- Closes one end of a turning wheel drum and carries its bearing. Levels are from the drum's end face, plus outward.
- Drum: bore 69, lined with magnets up to -3.5; six M3 threads on a 74 circle. The tyre leaves 83.2 round the rim.
- Bearing 15 x 28 x 7, from -1 to +6. Its outer ring turns with the cover; 250 N.
- Shaft seal 14 x 22 x 3, from +7 to +10, then a shield 32 across and 0.8 thick.
- An O-ring, 67 x 1, must seal in the bore.
- Standing windings reach +4.5, between radii 19 and 30. Below -0.5 their insulators reach out to radius 31.4. Thin wires cross at 45° through radius 16 at -2 and radius 18 at 0; keep 1.5 clear.
- The fork stands at +13.
- Warms by up to 60 K; rain and grit outside.
- 40,000 a year.

A domed shell with a bearing boss suits die-casting in A380, which also leads heat out. The seats are turned afterwards, and the outside is painted black.

A spigot of 68.96 centres the cover in the drum. Its groove leaves the 1 mm O-ring 0.8 of height, a 20% squeeze. The flange is 83 across and 2.5 thick, with six countersunk holes outside that seal.

The bearing seat is 27.98, a press fit, because the load travels round the outer ring. Warming by 60 K loosens it by about 0.017, so retaining compound goes in too. The shoulder is relieved inside 25.4 mm, so it touches only the outer ring.

The dome's roof is 2.8 thick and tops out at +10.4, clear of the fork. Six ribs tie it to the boss and stop at +5.7, above the windings. The outer corner of the boss's inner end has a 1.3 bevel, which gives the slanting wires their 1.5.

CAD program (CadQuery, mm):

```python
"""Cover, built about Z, the drum's axis, with +Z outward. The drum's end face is z = 16, so a level in the brief is z - 16."""

import math
import cadquery as cq

RING_BORE = 69
RING_L = 32
SCREWS = 6
SCREW_CIRCLE = 74
SCREW_HOLE, COUNTERSINK_D = 3.4, 5.6
FLANGE_D, FLANGE_T, EDGE = 83, 2.5, 0.3
DOME_D, DOME_DRAFT, DOME_EDGE_R, DOME_FOOT_R = 67.6, 14, 4.5, 0.3
DOME_TOP, DOME_SLOPE = 26.4, 6
WALL, HOLLOW_D, HOLLOW_DRAFT, HOLLOW_R = 2.8, 64.6, 10, 2.2
SPIGOT_D, SPIGOT_L = RING_BORE - 0.04, 3
ORING_CORD = 1
ORING_GROOVE_D = 67.4
ORING_GROOVE_W = 1.3
ORING_Z = 14.5
BOSS_D, BOSS_Z, BOSS_BEVEL, BOSS_DRAFT, BOSS_R = 33, 16, 1.3, 4, 1  # the bevel clears the slanting wires
RIBS, RIB_W, RIB_Z, RIB_DRAFT = 6, 1.8, 21.7, 8
BEARING_D = 28
BEARING_W = 7
BEARING_Z = 15
BEARING_SEAT = BEARING_D - 0.02
RELIEF_D, RELIEF_DEPTH, WEB_BORE = 25, 0.2, 20  # the shoulder bears on the outer ring only
SEAL_D, SEAL_W = 22, 3  # shaft seal 14 x 22 x 3
SHIELD_D = 32
SHIELD_Z = 26
SHIELD_PLAY = 0.3
RING_END = RING_L / 2
FLANGE_Z = RING_END + FLANGE_T
SPIGOT_Z = RING_END - SPIGOT_L
BEARING_END = BEARING_Z + BEARING_W
SEAL_Z = SHIELD_Z - SEAL_W
RECESS_D = SHIELD_D + SHIELD_PLAY


def tan(degrees):
    return math.tan(math.radians(degrees))


def meet(wall, draft, roof, slope):
    """Where a wall that leans in from the point `wall` meets a roof that falls outward from the point `roof`."""
    rise = (roof[1] - wall[1] - (wall[0] - roof[0]) * tan(slope)) / (1 - tan(slope) * tan(draft))
    return wall[0] - rise * tan(draft), wall[1] + rise


def cover_casting():
    """Flange, dome, bearing boss and ribs."""
    roof, ceiling = (RECESS_D / 2, DOME_TOP), (RECESS_D / 2, DOME_TOP - WALL)
    mouth = (HOLLOW_D / 2, SPIGOT_Z)
    toe, foot = (BOSS_D / 2 - BOSS_BEVEL, BOSS_Z), (BOSS_D / 2, BOSS_Z + BOSS_BEVEL)
    dome_foot = (DOME_D / 2, FLANGE_Z)
    shoulder = meet(dome_foot, DOME_DRAFT, roof, DOME_SLOPE)
    cove, root = meet(mouth, HOLLOW_DRAFT, ceiling, DOME_SLOPE), meet(foot, -BOSS_DRAFT, ceiling, DOME_SLOPE)
    seats = [(SEAL_D / 2, DOME_TOP), (SEAL_D / 2, SEAL_Z), (WEB_BORE / 2, SEAL_Z), (WEB_BORE / 2, BEARING_END),
             (BEARING_SEAT / 2, BEARING_END), (BEARING_SEAT / 2, BOSS_Z)]
    rim = [(SPIGOT_D / 2, SPIGOT_Z), (SPIGOT_D / 2, RING_END), (FLANGE_D / 2, RING_END), (FLANGE_D / 2, FLANGE_Z)]

    section = cq.Sketch().polygon([*seats, toe, foot, root, cove, mouth, *rim, dome_foot, shoulder, roof, seats[0]])
    for point, radius in ((shoulder, DOME_EDGE_R), (dome_foot, DOME_FOOT_R), (cove, HOLLOW_R), (root, BOSS_R)):
        section = section.reset().vertices(cq.selectors.NearestToPointSelector((*point, 0))).fillet(radius)
    casting = cq.Workplane("XZ").placeSketch(section.reset()).revolve(360, (0, 0, 0), (0, 1, 0))

    rib_h = WALL + 1
    rib_foot = RIB_W / 2 - rib_h * tan(RIB_DRAFT)
    envelope = (
        cq.Workplane("XZ")
        .polyline([(0, RIB_Z), (cove[0] + 1, RIB_Z), (cove[0], cove[1] + 0.4), (0, DOME_TOP - 0.4)])
        .close()
        .revolve(360, (0, 0, 0), (0, 1, 0))
    )
    rib = (
        cq.Workplane("YZ", origin=(BOSS_D / 2 - 1, 0, 0))
        .polyline([(-rib_foot, RIB_Z), (rib_foot, RIB_Z), (RIB_W / 2, RIB_Z + rib_h), (-RIB_W / 2, RIB_Z + rib_h)])
        .close()
        .extrude((HOLLOW_D - BOSS_D) / 2)
        .intersect(envelope)
    )
    for k in range(RIBS):
        casting = casting.union(rib.rotate((0, 0, 0), (0, 0, 1), k * 360 / RIBS))
    return casting


def cover_bore():
    """Radius and height of each corner of the bearing seat, the web and the seal seat, from inside to outside."""
    relief = BEARING_END + RELIEF_DEPTH
    return [(BEARING_SEAT / 2 + EDGE, BOSS_Z), (BEARING_SEAT / 2, BOSS_Z + EDGE), (BEARING_SEAT / 2, BEARING_END), (RELIEF_D / 2 + RELIEF_DEPTH, BEARING_END),
            (RELIEF_D / 2, relief), (WEB_BORE / 2, relief), (WEB_BORE / 2, SEAL_Z), (SEAL_D / 2, SEAL_Z), (SEAL_D / 2, SHIELD_Z - EDGE),
            (SEAL_D / 2 + EDGE, SHIELD_Z), (RECESS_D / 2, SHIELD_Z), (RECESS_D / 2, DOME_TOP + 1)]


bore = (
    cq.Workplane("XZ")
    .polyline([(0, BOSS_Z), *cover_bore(), (0, DOME_TOP + 1)])
    .close()
    .revolve(360, (0, 0, 0), (0, 1, 0))
)
oring_groove = (
    cq.Workplane("XZ")
    .moveTo(ORING_GROOVE_D / 2, ORING_Z)
    .rect(ORING_CORD, ORING_GROOVE_W, centered=(False, True))
    .revolve(360, (0, 0, 0), (0, 1, 0))
)
edges = (
    cq.Workplane("XZ")
    .pushPoints([(SPIGOT_D / 2, SPIGOT_Z), (FLANGE_D / 2, FLANGE_Z)])
    .polygon(4, 2 * EDGE)
    .revolve(360, (0, 0, 0), (0, 1, 0))
)

result = (
    cover_casting()
    .cut(bore)
    .cut(oring_groove)
    .cut(edges)
    .copyWorkplane(cq.Workplane("XY", origin=(0, 0, FLANGE_Z)))
    .polarArray(SCREW_CIRCLE / 2, 0, 360, SCREWS)
    .cskHole(SCREW_HOLE, COUNTERSINK_D, 90, depth=FLANGE_T)
)
```
